A short threaded link joins a cable conduit's fitting to the rear cap of a cleaning head, and keeps moisture in the conduit from reaching the head. Measure from its front end.

- Cap: Rp1/8 port, 5 mm of screw-in.
- Fitting: Rc1/8 port, 5 mm of screw-in, starting 5 mm behind the cap's face.
- Both joints are taped.
- A coaxial cable 2.5 mm across passes through and is sealed on its jacket by an O-ring 2.5 × 1.5.
- The conduit may be pushed sideways with 20 N, 36.5 mm behind the cap's face.
- Spray of water and dilute ammonia-peroxide outside; no metal.
- 300 a year.

Bending settles the material. At the cap's face the thread root is about 8.6 mm across with a 3.5 mm bore, a section modulus near 61 mm³. The push gives 20 × 36.5 / 61 = 12 MPa. PTFE would bend at that; PEEK has ample reserve, and it turns cleanly.

The length is 15 mm: 5 in each port and 5 between. Each half tapers 1 in 16 towards its end for the R1/8 thread.

The bore is 1 mm wider than the cable, so the jacket slides through. The O-ring's groove is 4.9 mm across, which squeezes the cord from 1.5 to 1.2 mm. It lies 2.5 mm from the rear end, where the fitting surrounds the nipple, and still leaves about 1.8 mm of wall under the thread.

The part in OpenSCAD (millimetres):

```openscad
// Nipple.

$fn = 96;
eps = 0.01;

LEAD = 0.7;
PIPE_D = 9.728;
PIPE_TAPER = 1 / 16;
PIPE_GAUGE = 4;
GLAND = 1.2;
CABLE_D = 2.5;
NIPPLE_L = 15;
NIPPLE_BORE = 3.5;
// an O-ring in the nipple seals on the cable's jacket
CABLE_GLAND_W = 2;
CABLE_GLAND_AT = 4.5;
CABLE_GLAND_D = CABLE_D + 2 * GLAND;
NIPPLE_TIP = PIPE_D - PIPE_GAUGE * PIPE_TAPER;

module bore(d, z0, z1) {
    translate([0, 0, z0])
        cylinder(d = d, h = z1 - z0);
}

middle = NIPPLE_TIP + NIPPLE_L / 2 * PIPE_TAPER;
lead_d = NIPPLE_TIP + LEAD * PIPE_TAPER;  // where the chamfer meets the taper

difference() {
    rotate_extrude()
        polygon([
            [0, 0],
            [NIPPLE_TIP / 2 - LEAD, 0],
            [lead_d / 2, LEAD],
            [middle / 2, NIPPLE_L / 2],
            [lead_d / 2, NIPPLE_L - LEAD],
            [NIPPLE_TIP / 2 - LEAD, NIPPLE_L],
            [0, NIPPLE_L]
        ]);
    bore(NIPPLE_BORE, -eps, NIPPLE_L + eps);
    bore(CABLE_GLAND_D, NIPPLE_L - CABLE_GLAND_AT, NIPPLE_L - CABLE_GLAND_AT + CABLE_GLAND_W);
}
```
